- Sits between a regulator's rubber diaphragm and the bonnet screwed down on it. It must press the rubber's rim evenly, keep the turning bonnet from dragging it, and stop the diaphragm's plate after 1 mm of upward travel.
- Datum: the body's seat under the diaphragm, in a 34.4 mm bore.
- Diaphragm: 1.1 mm thick; rim bead from 30 to 34 mm diameter, free top at 2.2, to be pressed down to 1.8. Its fold moves between diameters 18 and 27.
- Plate: 18 mm across, top at 2.6 at rest.
- A spring of 15.5 mm outside diameter stands on the plate and passes through.
- Bonnet: end face at 2.8, bore 30 mm, clear up to 8.5.
- Worst load: 16 bar under the diaphragm, over 27 mm diameter, with the spring slack: about 920 N upwards.
- 20,000 a year.

The bonnet turns several times as it comes down, and rubber under it would twist. Acetal lets it slip, so I mould the ring in that.

A flange 34 mm across fills the space from 1.8 to 2.8: its underside sets the bead's squeeze and the bonnet bears on its top. Inside the bead a 29.4 mm wall reaches down to the membrane at 1.1, so the rim cannot creep inwards under pressure. The 27 mm bore leaves the fold free.

The roof starts at 3.6, 1 mm above the resting plate. Its hole is 16.6 mm: 0.55 mm clear of the spring all round, yet small enough to catch the plate's edge. I make the roof 3.4 mm thick.

The 920 N leaves through the 1 mm flange: 920 / (π x 29.4 x 1) is about 10 MPa in shear, which acetal bears easily. The roof works harder. The plate's edge pushes it up 6 mm inside the bonnet's bore, so the ring tips and stretches round the top of its hole. The moment is 920 x 6 / (2 x π), about 880 N mm; roof, wall and flange together have a section modulus of about 18 mm³ there, which makes about 50 MPa. Acetal yields at about 65, so the roof holds a short overload with little to spare, and must not be made thinner.

The part in build123d (millimetres):

```python
"""Slip ring. Its lip hooks the diaphragm's rim, and its roof stops the spring plate when air is relieved."""

import math
from build123d import *

DRAFT = 0.6
RUNNING_PLAY = 0.3
DIAPHRAGM_D = 34
DIAPHRAGM_Z = 13
CHAMBER_D = 27
BONNET_Z = 15.8
MEMBRANE_T = 1.1
PLATE_T = 1.5
RIM_BORE = 30
RIM_GLAND = 1.8
BACKSTOP_BORE = 16.6
BACKSTOP_T = 3.4
RELIEF_LIFT = 1


def lean(height, angle=DRAFT):
    """What draft takes off a diameter over that height."""
    return 2 * abs(height) * math.tan(math.radians(angle))


def turned(*outline, mode=Mode.ADD, at=Location()):
    """Revolves corners (diameter, z) or (diameter, z, radius) about the z axis of at."""
    with BuildSketch() as section:
        Polygon(*[(d / 2, z) for d, z, *_ in outline], align=None)
        for d, z, radius in (corner for corner in outline if len(corner) == 3):
            fillet(section.vertices().sort_by_distance((d / 2, z, 0))[0], radius)
    return revolve(at * (Plane.XZ * section.sketch), Axis.Z.located(at), mode=mode)


flange, wall, roof = BONNET_Z - DIAPHRAGM_Z, RIM_BORE - 2 * RUNNING_PLAY, MEMBRANE_T + PLATE_T + RELIEF_LIFT
top = roof + BACKSTOP_T
with BuildPart() as ring:
    turned((CHAMBER_D, MEMBRANE_T, 0.4), (wall, MEMBRANE_T), (wall, RIM_GLAND), (DIAPHRAGM_D, RIM_GLAND), (DIAPHRAGM_D, flange), (wall, flange),
           (wall - lean(top - flange), top, 1), (BACKSTOP_BORE, top), (BACKSTOP_BORE + lean(BACKSTOP_T), roof), (CHAMBER_D, roof, 1))

result = ring.part
```
